In these locking C-clamp pliers a toggle drives one jaw against the work. Design that jaw.

Datum: its pivot, with the jaw 27° open; x rearward, y up.
- Pivot: 6.5 mm rivet at (0, 0), between cheeks 6.2 mm apart. The jaw swings 27° shut and 39° further open.
- Handle: 6.5 mm rivet at (7.3, -34.8), in a fork with a 6.4 mm gap.
- Pad: 6.5 mm rivet at (-86.2, -62.6). The pad rocks through 52°; its foot's inner face is 10.5 mm from the rivet and must take the load directly.
- Return spring: 0.9 mm wire hook at (6.5, -19.3), 35 N.
- The other jaw fills the space between the cheeks above y = 1.5 and ahead of x = -12.
- When shut, it must clear a 30 mm lip standing off the pad's face, 20 to 60 mm inward of the pad.

Loads on thin work: 2 kN at the pad, 7.6 kN at the handle, 8.6 kN at the pivot. Make 100,000 a year on presses up to 250 t.

Three rivets and a spring hook lie in one plane, so a flat plate does the whole job. I take 6 mm 42CrMo4, blanked, drilled, hardened to 45 HRC and plated. The 6 mm leaves 0.1 mm a side between the cheeks and 0.2 mm in the handle's fork.

The arm bows away from the work to clear the lip. Between the bend and the handle's rivet it is about 25 mm deep, and the pad's force acts 80 mm away: 160 N·m / 625 mm³ = 256 MPa.

The handle's rivet sits close to the jaw's back edge. A rounded lobe there keeps at least 4.6 mm of metal round the hole. Above the pivot the boss is small and rounded, so that it turns clear of the other jaw.

The tip is an arc of 10.4 mm radius about the pad's rivet, ending in flats that stop the pad. A 7.3 mm hole keeps the clamping force off that rivet. The spring hooks into a plain 5 mm hole.

CAD program (FreeCAD, mm):

```python
"""Moving jaw."""

import FreeCAD as App
import Part
from FreeCAD import Vector
from math import cos, radians, sin, tan

JAW_T = 6
HOLE_PLAY = 0.2
PIVOT_D = 6.5
PIVOT_HOLE = PIVOT_D + HOLE_PLAY
JAW_PIVOT = (0, 0)
HANDLE_PIVOT = (7.3, -34.8)
PAD_REACH, MOVING_PAD_AT, JAW_OPEN = 106.5, 216, 27
SPRING_HOLE, SPRING_HOLE_D = (6.5, -19.3), 5
TIP_HOLE = 7.3  # oversize, so that the load passes from the pad's foot to the tip and not through the pad's rivet
TIP = [(-11.5, -7.4, 2), (1.6, -11.35, 10.4), (10.7, -5.4, 2)]
MOVING_BOSS = [(-20, -11, 4), (-10, -4, 6), (-8, 9, 8), (9, 9, 8)]  # between the cheeks
MOVING_EYE = [(12.2, -29, 3), (18.5, -32, 6), (16.5, -42, 6), (11.1, -44.5, 3)]  # a lobe behind the handle's rivet, inside the fork
MOVING_ARM = [(-65.3, -80.7, 11), (-13.3, -58.8, 13), *MOVING_BOSS, *MOVING_EYE, (7.7, -74.5, 16), (-63.5, -102.3, 21)]


def placed(corners, at, turn, flip=1):
    """Points turned about their origin and moved to a place."""
    c, s = cos(radians(turn)), sin(radians(turn))
    return [(at[0] + flip * x * c - y * s, at[1] + flip * x * s + y * c, *r) for x, y, *r in corners]


MOVING_PAD = placed([(PAD_REACH, 0)], JAW_PIVOT, MOVING_PAD_AT)[0]
MOVING_JAW = placed(TIP, MOVING_PAD, 180 + JAW_OPEN, -1) + MOVING_ARM


def outline(corners):
    """A closed outline through (x, y, radius) corners, each rounded by its radius."""
    points = [Vector(x, y, -JAW_T / 2) for x, y, _ in corners]
    arcs = []
    for i, (_, _, r) in enumerate(corners):
        corner = points[i]
        back = (points[i - 1] - corner).normalize()
        ahead = (points[(i + 1) % len(points)] - corner).normalize()
        half = back.getAngle(ahead) / 2
        start = corner + back * (r / tan(half))
        middle = corner + (back + ahead).normalize() * (r / sin(half) - r)
        end = corner + ahead * (r / tan(half))
        arcs.append((start, middle, end))
    edges = []
    for i, (start, middle, end) in enumerate(arcs):
        edges.append(Part.Arc(start, middle, end).toShape())
        edges.append(Part.LineSegment(end, arcs[(i + 1) % len(arcs)][0]).toShape())
    return Part.Wire(edges)


def hole(at, diameter):
    """A cutter through the jaw's thickness."""
    return Part.makeCylinder(diameter / 2, JAW_T, Vector(*at, -JAW_T / 2))


result = Part.Face(outline(MOVING_JAW)).extrude(Vector(0, 0, JAW_T))
for at, diameter in [
    (JAW_PIVOT, PIVOT_HOLE),
    (HANDLE_PIVOT, PIVOT_HOLE),
    (MOVING_PAD, TIP_HOLE),
    (SPRING_HOLE, SPRING_HOLE_D),
]:
    result = result.cut(hole(at, diameter))

Part.show(result)
```
